Two optical fork sensors tell a robot's lift when it nears either end of its 51 mm travel. Something on the moving plate has to interrupt their beams.

Origin: on the plate's underside, midway between two M3 countersunk screws at y = ±14.5 mm, which come down through the 8 mm plate.
- Both forks are open toward the part. Their 13 mm slots are centred at x = 30 mm and run from y = 14 mm (mouth) to y = 25 mm (bottom).
- Plate fully down: the lower beam is 119 mm below the plate and must be blocked.
- Plate fully up: the upper beam is 123 mm below the plate and must be free.
- On the way down the part passes openings 12 mm wide in x and 52 mm long in y, centred at x = 30, y = 0. On the lower one lies a 1.5 mm rubber mat against drips; its slot is cut to the part's own section and hugs it.
- Plate fully down: a plastic cover lies 2 mm below the plate. Whatever is thicker must fit its opening, from x = −14 to 36 mm and y = −26 to 26 mm.
- It must not touch a fork when the plate shifts sideways by a few millimetres. 800 a year.

A blade that hangs from the plate and ends between the two given beam heights does the job. One bend in sheet metal gives both blade and foot, so it is laser-cut and bent from 3 mm S235.

The blade's tip lies 121 mm below the plate. That blocks the lower beam by 2 mm at the bottom and frees the upper one by 2 mm at the top, so each sensor switches before the travel ends.

At x = 30 mm the 3 mm blade has 5 mm to each side of the fork's slot and 4.5 mm in the plate openings. It is 44 mm wide, so its edge at y = 22 mm reaches 8 mm into the fork and stays 3 mm off the slot's bottom. In the 52 mm openings it has 4 mm at each edge. Only the rubber mat touches the blade, so the blade's edges are deburred.

The foot runs back to x = −8 mm, past the screws. With the plate down it dips 1 mm into the cover's opening, 6 mm from the end behind it and 4 mm from each side. The M3 threads are cut in the sheet itself, so no loose nuts are needed under the plate.

The model, in FreeCAD:

```python
"""Limit flag."""

import math
import FreeCAD as App
import Part
from FreeCAD import Vector

FLAG_Y, FLAG_X, FLAG_WIDTH, FLAG_T, FLAG_TIP_Z, FLAG_TAIL = -128, 30, 44, 3, 167, 8
FLAG_SCREWS = [(0, FLAG_Y - 14.5), (0, FLAG_Y + 14.5)]
LIFT_Z = 288


def bent(start_x, corner_x, z, end_z, t, y):
    """Section of a bent sheet round its middle line; the inside radius is one thickness."""
    top, bottom = z + t / 2, z - t / 2
    outside, inside = corner_x + t / 2, corner_x - t / 2
    cx, cz = inside - t, bottom - t  # centre of the bend
    c = math.sqrt(0.5)

    p1 = Vector(start_x, y, top)
    p2 = Vector(cx, y, top)
    p3 = Vector(outside, y, cz)
    p4 = Vector(outside, y, end_z)
    p5 = Vector(inside, y, end_z)
    p6 = Vector(inside, y, cz)
    p7 = Vector(cx, y, bottom)
    p8 = Vector(start_x, y, bottom)
    edges = [
        Part.LineSegment(p1, p2),
        Part.Arc(p2, Vector(cx + 2 * t * c, y, cz + 2 * t * c), p3),
        Part.LineSegment(p3, p4),
        Part.LineSegment(p4, p5),
        Part.LineSegment(p5, p6),
        Part.Arc(p6, Vector(cx + t * c, y, cz + t * c), p7),
        Part.LineSegment(p7, p8),
        Part.LineSegment(p8, p1),
    ]
    return Part.Face(Part.Wire([e.toShape() for e in edges]))


def holes(shape, points, d, z=0):
    depth = 2 * FLAG_T
    return shape.cut([Part.makeCylinder(d / 2, 2 * depth, Vector(x, y, z - depth)) for x, y in points])


z = -FLAG_T / 2
section = bent(-FLAG_TAIL, FLAG_X, z, FLAG_TIP_Z - LIFT_Z, FLAG_T, -FLAG_WIDTH / 2)
flag = section.extrude(Vector(0, FLAG_WIDTH, 0))
flag = holes(flag, [(x, y - FLAG_Y) for x, y in FLAG_SCREWS], 3)

result = flag
Part.show(result)
```
